- Turning body of a press robot: sits on the waist gearbox, carries both arm drives.
- Datum: waist axis and the base's foot plane; the arm points forward.
- Waist gearbox: 590 across, top at 405, 24 M12 on 568. Its motor: 120 back, 205 to the near side, face at 470, spigot 130, four M12 on 215.
- Shoulder axis: 300 forward, 800 up. Each side: gearbox body 340, flange seat 265 out, 16 M12 on 365; cover 456 across, seat 318 out, eight M8 on 428.
- Arm hubs turn between the gearboxes.
- 50 mm pins: levelling rod 120 back, 970 up, face 360 far, 27 kN; balancer 340 forward, 1110 up, face 255 near, 16 kN.
- Stop block: face 335 near, centre 428 up; M16 at ±135, 30 mm dowels at ±100.
- End stops: lower arm (axis 2) 42° back and 85° forward of upright, on the near cheek; crank (axis 3) 120° above level, on the far cheek. Their dampers, 110 x 40 x 50, turn 235 from the shoulder axis, 188 off the middle. With the arm upright and the crank level to the rear, they stand 25° forward of upright and 20° below level; each free face lies 80 ahead of that radius. At 20° below level the crank meets a damper on the floor's rim: 283 back, 460 up, two M8 64 apart.
- Cable lid on the waist axis: 200 across, seat 457 up, six M6 on 182; under it a shaft seal 160 across.
- Fork-lift pockets: one M16 each side, 50 forward, 625 up, 318 out.
- Peak torque: 17.5 kN m per arm drive, 12.2 at the waist.
- 150 yearly.

Two arm gearboxes must share one line while their torque goes down into the waist. That makes a floor plate with two upright cheeks, cast in one piece so that no bolted joint lies between them. Ductile iron takes the shocks. A sand casting in a core package suits 150 a year.

The floor is 55 mm thick. A 25 mm deep chamber underneath gives the waist gears room, and the waist gearbox centres in a 590 mm seat 5 mm deep.

The cheeks reach from 215 to 318 mm off the middle and are pocketed from inside, with ribs left standing. Each has a 340 mm bore for the gearbox and a wider recess closed by the cover. Both lie on the shoulder axis.

A horn on the far side carries the levelling rod's pin, and a lug on the near cheek the balancer's. Machined faces have 3 mm of stock. The two stop dowel holes are 30 H7, held to a position of 0.04 mm, so that both dowels share a blow.

The model, in FreeCAD:

```python
"""Frame."""

import math
import FreeCAD as App
import Part
from FreeCAD import Vector


class Bore:
    def __init__(self, at, d, depth, tap=0, through=False, over=0, lead=0):
        self.at, self.d, self.depth, self.tap = at, d, depth, tap
        self.through, self.over, self.lead = through, over, lead


def pos(x, y, z=0):
    return App.Placement(Vector(x, y, z), App.Rotation())


def turn(axis, angle):
    return App.Placement(Vector(), App.Rotation(axis, angle))


def turn_z(angle):
    return turn(Vector(0, 0, 1), angle)


PITCH = {3: 0.5, 4: 0.7, 5: 0.8, 6: 1, 8: 1.25, 10: 1.5, 12: 1.75, 16: 2, 20: 2.5, 24: 3}
UP = App.Placement()
DOWN = turn(Vector(1, 0, 0), 180)
NEAR = turn(Vector(1, 0, 0), 90)
FAR = turn(Vector(1, 0, 0), -90)
RIGHT = turn(Vector(0, 1, 0), 90)
STOCK = 3  # on cast faces that are machined
DRAFT = 1.5
LEAD = 1  # lead-in chamfers
CLAMP_HOLE = 8.5  # holds a casting on the machine's table


def ring(count, pcd, z=0, start=0, on=UP):
    """Places evenly spaced on a circle."""
    return [on * turn_z(start + 360 * k / count) * pos(pcd / 2, 0, z) for k in range(count)]


def spots(points, z, way=UP):
    return [pos(x, y, z) * way for x, y in points]


def polar(radius, angle):
    return radius * math.cos(math.radians(angle)), radius * math.sin(math.radians(angle))


def tapped(at, d, depth, through=False):
    return Bore(at, d, depth, PITCH[d], through)


def passing(at, d, depth):
    return Bore(at, d, depth, through=True)


def plugged(at, depth):
    """Ports for oil plugs M10 x 1."""
    return Bore(at, 10, depth, 1, True)


def pin_locks(pins, angles):
    """Threads for the set screws that reach into the grooves of rod pins"""
    return tapped([pin * pos(0, 0, -LUG_T / 2) * turn_z(angle) * RIGHT * pos(0, 0, PIN_LOCK_R) for pin, angle in zip(pins, angles)], 8, PIN_LOCK_R - EYE_BORE / 2 + 1, True)


def damper_threads(seats):
    return tapped([on * hole for on in seats for hole in DAMPER_HOLES], 8, 16)


def seat(at, d, depth, through=False, lead=LEAD):
    return Bore(at, d, depth, through=through, lead=lead)


def faced(at, d, over=STOCK):
    return Bore(at, d, 0, over=over)


SHOULDER_OUT, SHOULDER_UP = 300, 800
LOWER_ARM = 1280
LINK_REAR = (420, 170)
BALANCER_PIN = (-40, 310)  # from the shoulder
LOWER_ROD_Y = 390
BALANCER_Y = 285
RANGE_2, RANGE_3, PAST_RANGE = (-42, 85), (-20, 120), 0.3  # the dampers are met just past the controller's limits
WAIST_MOTOR_PCD, WAIST_MOTOR_PILOT = 215, 130
EYE_BORE = 50
BASE_SEAT_Z = 160
WAIST_CASE_D = 590
WAIST_H = 245
WAIST_CASE_RING = (24, 568)
FRAME_UNDER, FRAME_TOP, FRAME_R, FRAME_FRONT, FRAME_REAR, FRAME_CHAMBER = 400, 455, 315, 430, 230, 425
WAIST_MOTOR_XY, WAIST_MOTOR_Z = (120, -205), 470
CHEEK_IN, CHEEK_OUT, CHEEK_R, CHEEK_SWELL = 215, 318, 236, 34
HUB_OUT = 165
ARM_CASE_D = 340
ARM_FLANGE_Z = 100
ARM_CASE_RING = (16, 365)
COVER_RING = (8, 428)
COVER_D = 456
COVER_PILOT = 394
EYE_Z = 30  # from a lug's face to the middle of the eye on its pin
LUG_T = 42
PIN_LOCK_R = 53
STOP_FACE = 335
DAMPER_L, DAMPER_W, DAMPER_H = 110, 40, 50  # polyurethane blocks at the ends of axes 2 and 3
DAMPER_HOLES = spots([(0, -32), (0, 32)], 0)
DAMPER_R, DAMPER_Z, DAMPER_HALF, DAMPER_ANGLE, CRANK_DAMPER_ANGLE = 235, 188, 30, 25, -110  # they stand on lugs of the lower arm and the crank
CHEEK_STOPS = [(RANGE_2[1] + PAST_RANGE + DAMPER_ANGLE, 1, 1), (RANGE_2[0] - PAST_RANGE + DAMPER_ANGLE, -1, 1), (RANGE_3[1] + PAST_RANGE + CRANK_DAMPER_ANGLE, 1, -1)]
CHEEK_RIBS, CRANK_HEEL = (122, -12, 22), (665, -66)  # the heel comes down on a damper on the frame's rim
SHOULDER_AT = pos(-SHOULDER_OUT, 0, SHOULDER_UP)
CHEEKS = [SHOULDER_AT * NEAR, SHOULDER_AT * FAR]  # z outward
FRAME_PINS = [CHEEKS[0] * pos(*LINK_REAR, EYE_Z - LOWER_ROD_Y) * DOWN, CHEEKS[0] * pos(*BALANCER_PIN, BALANCER_Y - EYE_Z)]
RIM_DAMPER_AT = CHEEKS[0] * turn_z(RANGE_3[0] - PAST_RANGE) * pos(CRANK_HEEL[0], CRANK_HEEL[1] - DAMPER_H) * FAR
FRAME_SEAT = seat([pos(0, 0, FRAME_UNDER) * DOWN], WAIST_CASE_D, BASE_SEAT_Z + WAIST_H - FRAME_UNDER)
LID_D = 200
LID_SEAT_Z = FRAME_TOP + 2
LID_RING = (6, 182)
FRAME_LID_THREADS = tapped(ring(*LID_RING, LID_SEAT_Z, 30), 6, 16)
FRAME_LID_FACE = faced([pos(0, 0, LID_SEAT_Z)], LID_D + 8)
FRAME_CENTRE = seat([pos(0, 0, FRAME_CHAMBER) * DOWN], 160, LID_SEAT_Z - FRAME_CHAMBER, True)
FRAME_CENTRE.depth = LID_SEAT_Z - FRAME_CHAMBER
FRAME_CASE_THREADS = tapped(ring(*WAIST_CASE_RING, -BASE_SEAT_Z - WAIST_H, 7.5, DOWN), 12, 24)
WAIST_MOTOR_AT = pos(*WAIST_MOTOR_XY, WAIST_MOTOR_Z) * turn_z(-90)
MOTOR_PAD = (204, 52, 16)  # side and corner radius at its foot, height
FRAME_MOTOR_FACE = faced([WAIST_MOTOR_AT], 262)
FRAME_MOTOR_PILOT = seat([WAIST_MOTOR_AT], WAIST_MOTOR_PILOT, 8)
FRAME_PINION_WAY = Bore([WAIST_MOTOR_AT], 62, WAIST_MOTOR_Z - FRAME_UNDER, through=True)
FRAME_MOTOR_THREADS = tapped(ring(4, WAIST_MOTOR_PCD, 0, 45, WAIST_MOTOR_AT), 12, 24)
CHEEK_FACES = faced([c * pos(0, 0, CHEEK_OUT) for c in CHEEKS], COVER_D + 8)
CHEEK_RECESSES = seat(CHEEK_FACES.at, COVER_PILOT, CHEEK_OUT - HUB_OUT - ARM_FLANGE_Z, lead=3.5)
CHEEK_BORES = seat([c * pos(0, 0, HUB_OUT + ARM_FLANGE_Z) for c in CHEEKS], ARM_CASE_D, HUB_OUT + ARM_FLANGE_Z - CHEEK_IN, True)
CHEEK_CASE_THREADS = tapped([p for c in CHEEK_BORES.at for p in ring(*ARM_CASE_RING, on=c)], 12, 24)
CHEEK_COVER_THREADS = tapped([p for c in CHEEK_FACES.at for p in ring(*COVER_RING, 0, 22.5, c)], 8, 18)
FRAME_PIN_FACES, FRAME_PIN_BORES = faced(FRAME_PINS, 86), seat(FRAME_PINS, EYE_BORE, LUG_T + 2)
FRAME_PIN_LOCKS, FRAME_PLUG = pin_locks(FRAME_PINS, (-90, 90)), plugged([pos(120, 140, FRAME_TOP)], FRAME_TOP - FRAME_CHAMBER)
STOP_AT, STOP_BLOCK, STOP_SCREW_X = pos(0, -STOP_FACE, FRAME_UNDER + 28) * NEAR, (320, 80, 80), 135
STOP_PIVOT, STOP_DOWEL_X, STOP_DOWEL_IN = 30, 100, 35  # two dowels like the pivot take the blow from the block into the frame
FRAME_STOP_THREADS = tapped([STOP_AT * pos(x, 0) for x in (-STOP_SCREW_X, STOP_SCREW_X)], 16, 32)
FRAME_STOP_DOWELS = Bore([STOP_AT * pos(x, 0) for x in (-STOP_DOWEL_X, STOP_DOWEL_X)], STOP_PIVOT, STOP_DOWEL_IN + 3)
FRAME_DAMPER_THREADS = damper_threads([RIM_DAMPER_AT])
FRAME_LIFT_THREADS = tapped([pos(-50, 0, 625) * way * pos(0, 0, CHEEK_OUT) for way in (NEAR, FAR)], 16, 26)  # for the fork-lift pockets
FRAME_CLAMPS = passing(spots([*((-405, 60 * k) for k in range(-3, 4)), (200, 240), (228, -298)], FRAME_TOP), CLAMP_HOLE, FRAME_TOP - FRAME_UNDER)
CHEEK_CLAMPS = passing([pos(x, 0, z) * way * pos(0, 0, CHEEK_OUT) for x, z in ((-100, 600), (-385, 500)) for way in (NEAR, FAR)], CLAMP_HOLE, 26)
HORN_CLAMPS = passing([CHEEKS[0] * pos(x, y, -304) * DOWN for x, y in ((290, 140), (320, 140), (290, 165))], CLAMP_HOLE, 24)
CHEEK_CABLE_XZ = (-250, 520)
EYE_R = 56
BALANCER_D = 203
BALANCER_FOOT = 85


def placed(shape, on):
    return shape.transformed(on.toMatrix())


def prism(wire, height, on=UP):
    return placed(Part.Face(wire).extrude(Vector(0, 0, height)), on)


def outline(corners, z=0):
    """A wire through corners (x, y) or (x, y, radius)."""
    points, ends = [Vector(c[0], c[1], z) for c in corners], []
    for k, p in enumerate(points):
        radius = corners[k][2] if len(corners[k]) > 2 else 0
        back, ahead = (points[k - 1] - p).normalize(), (points[(k + 1) % len(points)] - p).normalize()
        half = back.getAngle(ahead) / 2
        reach = radius / math.tan(half)
        ends.append((p + back * reach, p + (back + ahead).normalize() * (radius / math.sin(half) - radius) if radius else None, p + ahead * reach))
    edges = []
    for k, (a, middle, b) in enumerate(ends):
        if middle is not None:
            edges.append(Part.Arc(a, middle, b).toShape())
        edges.append(Part.LineSegment(b, ends[(k + 1) % len(ends)][0]).toShape())
    return Part.Wire(edges)


def tangent_arc(start, tangent, end):
    chord = end - start
    half = math.atan2(tangent.cross(chord).z, tangent.dot(chord)) / 2
    middle = start + chord * 0.5 + Vector(chord.y, -chord.x, 0) * (math.tan(half) / 2)
    return Part.Arc(start, middle, end).toShape()


def belted(circles, z=0, grow=0):
    """A wire drawn anticlockwise round circles (x, y, radius); a negative radius is a hollow."""
    circles, runs, edges = [(Vector(x, y, z), r + grow) for x, y, r in circles], [], []
    for (a, r), (b, s) in zip(circles, circles[1:] + circles[:1]):
        angle = -math.degrees(math.acos((r - s) / (b - a).Length))
        out = App.Rotation(Vector(0, 0, 1), angle).multVec((b - a).normalize())
        runs.append((a + out * r, b + out * s))
    for (start, end), following in zip(runs, runs[1:] + runs[:1]):
        edges += [Part.LineSegment(start, end).toShape(), tangent_arc(end, end - start, following[0])]
    return Part.Wire(edges)


def circle(d, z=0):
    return Part.Wire(Part.makeCircle(d / 2, Vector(0, 0, z)))


def oblong(x0, x1, y0, y1, z=0, r=0):
    return outline([(x0, y0, r), (x1, y0, r), (x1, y1, r), (x0, y1, r)], z)


def centred(w, h, z=0, r=0):
    return oblong(-w / 2, w / 2, -h / 2, h / 2, z, r)


def slot(length, width, z=0):
    return belted([((length - width) / 2, 0, width / 2), ((width - length) / 2, 0, width / 2)], z)


def turned(points, on=UP):
    """A round piece, its half section through (radius, z)."""
    corners = [Vector(r, 0, z) for r, z in points]
    face = Part.Face(Part.makePolygon(corners + corners[:1]))
    return placed(face.revolve(Vector(0, 0, 0), Vector(0, 0, 1), 360), on)


def cut(part, *patterns):
    """Takes holes, seats and faced stock out of the part."""
    for p in patterns:
        r, top = p.d / 2, p.over or 0.5
        points = [(r + p.lead, top), (r + p.lead, 0), (r, -p.lead)] if p.lead else [(r, top)]
        if p.tap and not p.through:
            core, floor = r - p.tap / 2, -p.depth - 2 * p.tap
            points += [(r, -p.depth), (core, -p.depth), (core, floor), (0, floor)]
        else:
            points += [(r, -p.depth - 0.5 * p.through), (0, -p.depth - 0.5 * p.through)]
        tool = turned([(0, top), *points])
        part = part.cut([placed(tool, place) for place in p.at])
    return part


def cheek_profile(y, grow):
    """A cheek's outline at y, seen from the near side."""
    foot = FRAME_UNDER + 60
    return belted([(-85, foot, 32), (-SHOULDER_OUT, SHOULDER_UP, CHEEK_R), (-392, foot, 32)], -y, grow)


def balancer_at_full_reach():
    """The balancer's place on the frame when the lower arm has squeezed its front damper."""
    x, y = polar(LOWER_ARM, 90 + RANGE_2[1] + 6)
    return CHEEKS[0] * pos(*BALANCER_PIN, BALANCER_Y) * turn_z(math.degrees(math.atan2(BALANCER_PIN[0] - x, y - BALANCER_PIN[1]))) * FAR


def motor_pad(z):
    """The section of the waist motor's drafted pad, so far above its face."""
    side, corner, height = MOTOR_PAD
    lean = (height + z) * math.tan(math.radians(DRAFT))
    return centred(side - 2 * lean, side - 2 * lean, z, corner - lean)


def stop_pad(z):
    return centred(STOP_BLOCK[0] + 4, 53, z)


def lid_pad(z):
    return circle(LID_D + 2, z)


def frame_casting():
    horn = [(*LINK_REAR, 52), (0, 40, 226), (150, -170, 70)]
    lean = math.tan(math.radians(DRAFT))
    cheeks = []
    for side in (-1, 1):
        sections = [cheek_profile(side * y, grow) for y, grow in ((CHEEK_IN, CHEEK_SWELL), (250, CHEEK_SWELL - 3), (290, 19), (CHEEK_OUT, 0))]
        cheeks.append(placed(Part.makeLoft(sections, True, False, False, 8), NEAR))
    frame = cheeks[0].fuse([cheeks[1], prism(belted(horn, -242), -62, CHEEKS[0])])  # the horn carries the lower levelling rod
    frame = frame.cut(Part.makeBox(1100, 800, 200, Vector(-700, -400, FRAME_TOP - 210)))
    for side in (-1, 1):  # pockets in the cheeks' inner faces
        pocket = prism(cheek_profile(side * (CHEEK_IN - 1), 8), -side * 44, NEAR)
        pocket = pocket.fuse(prism(cheek_profile(side * (CHEEK_IN - 1), -14), -side * 82, NEAR))
        on = CHEEKS[side > 0] * turn_z(-side * (CHEEK_RIBS[0] + 90))  # the hub's seam lies inside a rib
        pocket = pocket.cut(turned([(0, 200), (200, 200), (202, 252), (226, 262), (226, 320), (0, 320)], on))
        pocket = pocket.cut(Part.makeBox(1100, 800, 200, Vector(-700, -400, FRAME_TOP - 200)))
        for angle in CHEEK_RIBS:
            pocket = pocket.cut(placed(Part.makeBox(26, 180, 800, Vector(-13, 150, -400)), CHEEKS[0] * turn_z(angle)))
        frame = frame.cut(pocket)
    frame = frame.cut(prism(outline([(272, 5, 10), (372, 160, 14), (165, 228, 10), (255, 120, 150)], -241), -42, CHEEKS[0]))
    frame = frame.fuse(placed(Part.makeCone(50 + 80 * lean, 50, 80, Vector(0, 0, -80)), FRAME_PINS[0] * turn_z(180)))
    frame = frame.fuse(placed(Part.makeCone(40, 40 - STOCK * lean, STOCK), FRAME_PINS[0]))
    frame = frame.cut(prism(circle(44, -20), -100, FRAME_PINS[0]))
    for angle, way, side in CHEEK_STOPS:
        face, low, high = -way * (DAMPER_HALF + DAMPER_H), DAMPER_R - DAMPER_L / 2 - 2, DAMPER_R + DAMPER_L / 2 + 2
        lug = [(face, low, 3), (face - way * 50, low, 8), (face - way * 45, DAMPER_R, 40), (face - way * 20, high, 8), (face, high, 3)]
        frame = frame.fuse(prism(outline(lug, side * (DAMPER_Z - DAMPER_W / 2)), side * 94, CHEEKS[0] * turn_z(angle)))
    for place in FRAME_LIFT_THREADS.at:
        frame = frame.fuse(prism(outline([(-40, -30, 6), (22, -24, 14), (22, 24, 14), (-40, 30, 6)]), -60, place))
    x, y = BALANCER_PIN
    frame = frame.fuse(prism(belted([(x, y, 46), (x - 30, 238, 30), (x + 62, 238, 30)], BALANCER_Y - EYE_Z), -LUG_T - 2, CHEEKS[0]))
    frame = frame.cut(prism(circle(BALANCER_D + 12, BALANCER_FOOT - 6), 300, balancer_at_full_reach()))
    frame = frame.cut(prism(circle(2 * EYE_R + 16), 80, FRAME_PINS[1]))
    frame = frame.cut(prism(oblong(-EYE_R - 8, EYE_R + 8, -EYE_Z - 20, EYE_Z), BALANCER_FOOT, balancer_at_full_reach()))
    frame = frame.fuse(prism(circle(80, -1), STOCK + 1, FRAME_PINS[1]))
    # Floor plate
    plan = [(-FRAME_FRONT, -CHEEK_OUT + 4, 25), (FRAME_REAR + 14, -CHEEK_OUT + 4, 30), (FRAME_REAR + 14, CHEEK_OUT - 4, 120), (-FRAME_FRONT, CHEEK_OUT - 4, 25)]
    frame = frame.fuse(prism(outline(plan, FRAME_UNDER), FRAME_TOP - FRAME_UNDER))
    frame = frame.fuse(prism(circle(2 * FRAME_R - 6, FRAME_UNDER), FRAME_TOP - FRAME_UNDER))
    frame = frame.fuse(prism(stop_pad(STOCK), -STOP_FACE + CHEEK_OUT - 12, STOP_AT))
    frame = frame.fuse(prism(centred(DAMPER_W + 4, DAMPER_L + 4, 0, 6), -30, RIM_DAMPER_AT))
    frame = frame.cut(prism(centred(DAMPER_W + 4, DAMPER_L + 4, 0, 6), 20, RIM_DAMPER_AT))
    frame = frame.fuse(placed(Part.makeLoft([motor_pad(-MOTOR_PAD[2]), motor_pad(STOCK)], True, True), WAIST_MOTOR_AT))
    frame = frame.fuse(prism(lid_pad(FRAME_TOP), LID_SEAT_Z + STOCK - FRAME_TOP))
    for on in CHEEKS:
        frame = frame.fuse(prism(circle(COVER_D + 4, CHEEK_OUT - 1), STOCK + 1, on))
        frame = frame.cut(turned([(0, 200), (ARM_CASE_D / 2 - STOCK, 200), (ARM_CASE_D / 2 - STOCK, 268), (COVER_PILOT / 2 - STOCK, 268), (COVER_PILOT / 2 - STOCK, 330), (0, 330)], on))
    frame = frame.cut(prism(slot(80, 44, -CHEEK_OUT - 5), 2 * CHEEK_OUT + 10, pos(CHEEK_CABLE_XZ[0], 0, CHEEK_CABLE_XZ[1]) * NEAR))
    # Gear chamber underneath
    height = FRAME_CHAMBER - FRAME_UNDER + 1
    chamber = Part.makeCone(252, 252 - height * math.tan(math.radians(5)), height, Vector(0, 0, FRAME_UNDER - 1))
    to_pinion = math.degrees(math.atan2(WAIST_MOTOR_XY[1], WAIST_MOTOR_XY[0]))
    frame = frame.cut(placed(chamber, turn_z(to_pinion)))  # its seam lies in the pinion's way
    frame = frame.cut(prism(circle(FRAME_CENTRE.d - 2 * STOCK, FRAME_UNDER), 70))
    frame = frame.cut(prism(circle(FRAME_PINION_WAY.d - 2 * STOCK, 10), -90, WAIST_MOTOR_AT))
    return frame.removeSplitter()


frame = frame_casting()
frame = cut(frame, FRAME_SEAT, FRAME_LID_FACE, FRAME_CENTRE, FRAME_LID_THREADS, FRAME_CASE_THREADS, FRAME_MOTOR_FACE, FRAME_MOTOR_PILOT, FRAME_PINION_WAY, FRAME_MOTOR_THREADS)
frame = cut(frame, CHEEK_FACES, CHEEK_RECESSES, CHEEK_BORES, CHEEK_CASE_THREADS, CHEEK_COVER_THREADS, FRAME_PIN_FACES, FRAME_PIN_BORES)
frame = frame.cut(prism(centred(STOP_BLOCK[0] + 10, 56), STOCK, STOP_AT))
frame = cut(frame, FRAME_STOP_THREADS, FRAME_STOP_DOWELS, FRAME_DAMPER_THREADS, FRAME_LIFT_THREADS, FRAME_PIN_LOCKS, FRAME_PLUG, FRAME_CLAMPS, CHEEK_CLAMPS, HORN_CLAMPS)

result = frame.removeSplitter()
Part.show(result)
```
